A warning sign for the side of a servo motor's body, which gets too hot to touch in normal running.

- Shape: the usual warning triangle, point up, at least 12 mm high so that it reads at arm's length.
- Surface: flat, bare die-cast aluminium. The flat is about 42 mm high and 67 mm long.
- The surface reaches about 95 °C and meets oil mist and wiping.
- The body nearly fills its 80 mm square outline there, so the sign may add no more than 0.3 mm.
- It is put on by hand at the end of the line, 30,000 times a year.

A polyester film with an adhesive back suits this: it stands 95 °C and oil, and at 0.15 mm it adds half of the thickness allowed.

A blank triangle warns nobody of the heat, so the film is printed with the hot-surface symbol of ISO 7010 (W017) and its border, black on yellow, point up. A clear film over the print keeps oil and wiping off the ink. The 0.15 mm includes that film and the adhesive.

The triangle has 17 mm sides before its corners are rounded, which makes it about 13.9 mm high. That is above the 12 mm needed and leaves plenty of the flat free, so the worker need not place it exactly. The corners have a 0.8 mm radius, because a sharp point is where wiping starts to lift a label.

Labels of this shape are cut on a steel-rule die, which costs little and also cuts the rounded corners.

CAD program (FreeCAD, mm):

```python
"""Warning label. Its print isn't modelled: hot surface, ISO 7010 W017, black on yellow, upright toward +y."""

import FreeCAD as App
import Part
from FreeCAD import Vector
from math import cos, radians, sin, sqrt

LABEL_T = 0.15  # with the adhesive and the clear film over the print
WARNING_SIDE = 17


def polar(r, degrees):
    return r * cos(radians(degrees)), r * sin(radians(degrees))


points = [Vector(*polar(WARNING_SIDE / sqrt(3), 90 + 120 * k), 0) for k in range(3)]
label = Part.Face(Part.makePolygon(points + points[:1])).extrude(Vector(0, 0, LABEL_T))
corners = [e for e in label.Edges if abs(e.Length - LABEL_T) < 1e-6]
label = label.makeFillet(0.8, corners)

result = label
Part.show(result)
```
